Your part is the outer rim of a small robot's rear track wheel. The track's links run on it at 50 mm diameter, and it stops their guide horns from wandering outward.

All depths are in mm, inward from the wheel's outer face. The rim is carried by an ABS disc 41 mm across, whose edge spans depth 0.8 to 3.4. The disc goes in from outside, must come to rest at 3.4, and is fixed there permanently. The nearest horns pass with their outer face at depth 5.1 and reach in to a radius of 19; they may arrive slightly off line. You may come up to 5 mm further out than the outer face.

Load on the rim is about 4 N. It turns at up to 75 rpm on indoor floors, with grit about. Quantity: 8,000 a year.

The horns fix the inner side. The ring ends at depth 4.7, 0.4 mm short of them, and a 1.5 mm chamfer on that edge leads in a horn that comes off line.

It is moulded in ABS, the disc's own material, so solvent glue bonds the two. The bore is 41.2 mm for the 41 mm disc, and a lip 1.3 mm thick reaches in to 38 mm behind it as the seat at depth 3.4. Track load then passes through a full ring of contact.

Solid, the ring would be over 4 mm thick from bore to tread and would sink as it cools. A groove 1.4 mm wide and 2.4 mm deep from behind thins it, and it opens the same way as the mould.

The front has a raised bead, 0.5 mm high, round the disc and 18 shallow dents.

CAD program (build123d, mm):

```python
"""Idler tyre."""

from build123d import *

MOULD_PLAY = 0.2
IDLER_R = 25
TYRE_W = 4.7
TYRE_SEAT = 3.4
RIM_LEAD = 1.5
DISC_R = 20.5
TYRE_DENTS = 18
TYRE_CORE_R, TYRE_CORE_W, TYRE_CORE = 22.2, 1.4, 2.4

bore = DISC_R + MOULD_PLAY / 2
with BuildPart() as tyre:
    with BuildSketch(Plane.XZ) as section:
        Polygon((DISC_R + 0.5, 0), (bore, -0.5), (bore, -TYRE_SEAT), (DISC_R - 1.5, -TYRE_SEAT), (DISC_R - 1.5, -TYRE_W), (IDLER_R - RIM_LEAD, -TYRE_W),
                (IDLER_R, RIM_LEAD - TYRE_W), (IDLER_R - 0.05, -0.5), (DISC_R + 1.9, -0.5), (DISC_R + 1.5, 0), align=None)
        fillet(section.vertices().sort_by(Axis.X)[-2], 0.7)
        with Locations((TYRE_CORE_R, -TYRE_W)):  # cored from behind
            Trapezoid(TYRE_CORE_W, TYRE_CORE, 88, align=(Align.CENTER, Align.MIN), mode=Mode.SUBTRACT)
    revolve(axis=Axis.Z)
    with BuildSketch(Plane.XY.offset(-0.5)):
        with PolarLocations(IDLER_R - 1.7, TYRE_DENTS):
            SlotOverall(4, 1, rotation=90)
    extrude(amount=-0.5, mode=Mode.SUBTRACT)

result = tyre.part
```
